Cover the top half of a robot's left shoulder, which a white lower shell closes from below at z 0. The origin is the shoulder's centre: x outward, y back, z up.

Inside lies a drive, 56 across, along y from −30 to 40. It offers a radial M3 thread on top at y −2. A metal bracket holds its front: a ring of radius 34 between y −35 and −19, with a web, z ±18, running in to x −60. There the torso's round shoulder drive begins. Its fixed face stands 1 mm further in, at x −61, and the cover turns against it.

In front of y −36 the arm's yoke, radius 37, swings about the y axis; its base plate, 64 wide, passes below the shoulder, 43 to 50 from the centre. At the arm's lowest it leans 25° toward the torso in these axes. From there it swings 140° outward and up. A plug and its lead come out at the back, at x −11, z 0.

There is no load but wind and hands. It is seen by spectators. Twenty a year.

This is a thin, doubly curved cover with no load, in small numbers, so it is printed in PA12 and painted white.

The form is a barrel of 38 mm radius around the drive. It flows into a round cup of 45 mm radius toward the torso, where the joint turns. The wall is 2 mm, which leaves another 2 mm to the bracket's ring.

One M3 screw holds it. A 12 mm boss reaches down to the drive's drum at y −2, so the screw clamps solid nylon and does not bend the skin. The front edge fits around the bracket with 0.3 mm of play and keeps the shell from turning on its screw.

Room for the yoke is cut with 1.5 mm to spare around it and 1 mm behind it, at an angle 2° past the arm's lowest. Beside the yoke an apron hangs below the parting line to z −25, and covers a corner that the lower half would leave open. At the back, half of an 11 × 16 mm window lets the plug out.

CAD program (CadQuery, mm):

```python
"""Left upper shoulder shell."""

import math
import cadquery as cq

SHOULDER_RISE = 15
ROLL_LOWEST = -10  # of the shoulder roll's range
PRINT_PLAY, PRINT_WALL = 0.3, 2.5
CLEAR = {3: 3.4}
COUNTERBORE = {3: 6.2}
UPRIGHT_PLUG = (11, 6, 13)
SIDE_SCREW_Z = -28
MEDIUM_FACE = 8
SMALL_DRUM, SMALL_NOSE = 56, 5  # diameter, pilot height
MOUNT_FACE = 68
SHOULDER_OUT = MOUNT_FACE - MEDIUM_FACE
SHOULDER_RING = 34
SHOULDER_WEB = 18
ROLL_MOUNT_Y = -30
BARREL_R, BARREL_BACK, CUP_R, SHELL_BLEND = 38, 43, 45, 5
YOKE_R = 37
YOKE_PLATE = (-50, -43)
YOKE_DISC = 32
SHELL_APRON = (-39, -25)
SHELL_OUTLET = (11, 16)  # the leads' way round the upright plug

front = ROLL_MOUNT_Y - SMALL_NOSE
lowest = SHOULDER_RISE - ROLL_LOWEST + 2


def bracket_outline(grown=0):
    """The room of the bracket, from just before the front to its mounting face."""
    depth = ROLL_MOUNT_Y + PRINT_PLAY - (front - 0.5)
    length, width = SHOULDER_OUT + grown, 2 * (SHOULDER_WEB + grown)
    return (
        cq.Workplane("XZ", origin=(0, ROLL_MOUNT_Y + PRINT_PLAY, 0))
        .circle(SHOULDER_RING + grown)
        .extrude(depth)
        .moveTo(-length / 2, 0)
        .rect(length, width)
        .extrude(depth)
        .edges("|Y")
        .filter(lambda e: -SHOULDER_RING < e.Center().x < 0)
        .fillet(10)
    )


def yoke_outline(grown=0):
    """The room of the yoke in front of the shell."""
    r, x = YOKE_R + grown, YOKE_DISC + grown
    low, high = YOKE_PLATE
    angle = math.atan2(high, x) + math.acos(r / math.hypot(x, high))
    tx, tz = r * math.cos(angle), r * math.sin(angle)
    return (
        cq.Workplane("XZ", origin=(0, front, 0))
        .moveTo(-tx, tz)
        .lineTo(-x, high)
        .lineTo(-x, low)
        .lineTo(x, low)
        .lineTo(x, high)
        .lineTo(tx, tz)
        .threePointArc((0, r), (-tx, tz))
        .close()
        .extrude(20)
    )


def shoulder_skin(inset):
    barrel = (
        cq.Workplane("XY")
        .moveTo(0, front + inset)
        .lineTo(BARREL_R - inset, front + inset)
        .lineTo(BARREL_R - inset, BARREL_BACK - inset)
        .lineTo(0, BARREL_BACK - inset)
        .close()
        .revolve(360, (0, 0, 0), (0, 1, 0))
        .faces(">Y")
        .edges()
        .fillet(7 - inset)
    )
    # the cup narrows towards the barrel, with a bend of radius 40
    top = CUP_R - inset
    slope = math.atan2(CUP_R - (BARREL_R - 5), 42 - 6)
    reach = 40 * math.tan(slope / 2)
    cup = (
        cq.Workplane("XY")
        .moveTo(-SHOULDER_OUT - inset, 0)
        .lineTo(-SHOULDER_OUT - inset, top)
        .lineTo(-42 - reach, top)
        .tangentArcPoint(
            (-42 + reach * math.cos(slope), top - reach * math.sin(slope)),
            relative=False,
        )
        .lineTo(-6, BARREL_R - 5 - inset)
        .lineTo(-6, 0)
        .close()
        .revolve(360, (0, 0, 0), (1, 0, 0))
    )
    skin = barrel.union(cup)
    if not inset:
        skin = skin.edges().filter(lambda e: e.geomType() == "BSPLINE").fillet(SHELL_BLEND)
    return skin


part = shoulder_skin(0).cut(shoulder_skin(PRINT_WALL - 0.5))

screw_y = ROLL_MOUNT_Y - SIDE_SCREW_Z
screw_boss = (
    cq.Workplane("XY", origin=(0, screw_y, SMALL_DRUM / 2))
    .circle(6)
    .extrude(BARREL_R - 1 - SMALL_DRUM / 2)
)
part = part.union(screw_boss)

# what the other half covers; the upper keeps an apron beside the yoke
apron = cq.Workplane("XY").box(
    SHELL_APRON[0] + 80, front - 1 + 80, 1 - SHELL_APRON[1], centered=False
).translate((-80, -80, SHELL_APRON[1]))
other = (
    cq.Workplane("XY")
    .box(160, 160, 80.15, centered=False)
    .translate((-80, -80, -80))
    .cut(apron)
)
part = part.cut(other)

part = part.cut(bracket_outline(PRINT_PLAY))

# the yoke at the lowest end of the shoulder's roll
part = part.cut(yoke_outline(1.5).rotate((0, 0, 0), (0, 1, 0), lowest))
disc_r = YOKE_DISC + 1.5
yoke_disc = (
    cq.Workplane("XY", origin=(0, 0, YOKE_PLATE[1] + 1.5))
    .moveTo(-disc_r, 0)
    .lineTo(-disc_r, -60)
    .lineTo(disc_r, -60)
    .lineTo(disc_r, 0)
    .threePointArc((0, disc_r), (-disc_r, 0))
    .close()
    .extrude(-60)
)
part = part.cut(yoke_disc.rotate((0, 0, 0), (0, 1, 0), lowest))

outlet = (
    cq.Workplane("XZ", origin=(-UPRIGHT_PLUG[0], BARREL_BACK, 0))
    .rect(*SHELL_OUTLET)
    .extrude(PRINT_WALL)
    .edges("|Y")
    .fillet(2)
)
part = part.cut(outlet)

part = (
    part.copyWorkplane(cq.Workplane("XY", origin=(0, screw_y, BARREL_R)))
    .pushPoints([(0, 0)])
    .cboreHole(CLEAR[3], COUNTERBORE[3], 4, BARREL_R - SMALL_DRUM / 2)
)

result = cq.Workplane(obj=max(part.solids().vals(), key=lambda s: s.Volume()))
```
